Seven ribs spread the cover of each parasol, which makes 4,200 a year.

Measure along the rib from its hinge, a 6 mm pin in the crown. There the rib sits in a slot 20.6 mm wide, with 25 mm of room behind the pin, and swings from hanging down to 15.5 degrees below level. At 1,016 mm a strut pushes it up, through a joint pinned across the rib. At 1,955 mm a moulded end piece, 45 mm long, plugs in and holds the corner of the cloth. A 20 mm webbing tape lies along the top and is fixed with a 4.8 mm tapping screw 4 mm outward of the hinge.

Wind from below lifts each rib with 193 N, spread like the cloth's triangle, so most of it acts beyond the strut. Ribs are lifted by hand at every fitting and live outdoors.

Bending is worst at the strut. About 140 N acts beyond it, 0.53 m further out on average: 74 Nm. A hollow section, 33 mm high and 20 wide with 1.8 mm walls, bears that with about 60 MPa, against 170 for 6063-T6. The 20 mm width leaves 0.3 a side in the crown's slot.

Extruding suits a constant section in these numbers. Each rib is sawn to 1,967 mm, drilled in a jig and anodised. Its 6 mm corner radius gives the cloth no sharp edge.

The rib runs 12 mm past the hinge, so its corner swings at 20 mm and clears the 25 mm behind the pin. The hinge hole is 6.2 mm, to turn freely; the strut joint's hole is 6 mm, for a tight pin, and both lie at mid-height, where bending is least. A 3 mm cross hole, 15 mm from the outer end, pins the end piece. A 3.8 mm pilot hole in the top takes the tape's screw.

CAD program (CadQuery, mm):

```python
"""Rib."""

import cadquery as cq

RIB = (33, 20, 6)
TUBE_WALL = 1.8
PILOT = 3.8
SMALL_PIN = 3
RIB_PIN = 6
RIB_EYE = 6.2
RIB_LENGTH = 1955
RIB_OVERHANG = 12
TIP_PIN = (-15, -4.5)
JOINT_AT = 1016
CROWN_STUD_AT = 4


def cross_holes(d, *places):
    """Through holes along y, at (x, z)."""
    return cq.Workplane("XZ").pushPoints(places).circle(d / 2).extrude(100, both=True)


def rounded_bar(depth, width, corner, start, end):
    return (
        cq.Workplane("YZ", origin=(start, 0, 0))
        .rect(width, depth)
        .extrude(end - start)
        .edges("|X")
        .fillet(corner)
    )


def box_tube(depth, width, corner, start, end):
    outer = rounded_bar(depth, width, corner, start, end)
    inner = rounded_bar(
        depth - 2 * TUBE_WALL, width - 2 * TUBE_WALL, corner - TUBE_WALL, start, end
    )
    return outer.cut(inner)


crown_stud_hole = (
    cq.Workplane("XY", origin=(CROWN_STUD_AT, 0, RIB[0] / 2))
    .circle(PILOT / 2)
    .extrude(-5)
)

rib = (
    box_tube(*RIB, -RIB_OVERHANG, RIB_LENGTH)
    .cut(cross_holes(RIB_EYE, (0, 0)))
    .cut(cross_holes(RIB_PIN, (JOINT_AT, 0)))
    .cut(cross_holes(SMALL_PIN, (RIB_LENGTH + TIP_PIN[0], TIP_PIN[1])))
    .cut(crown_stud_hole)
)

result = rib
```
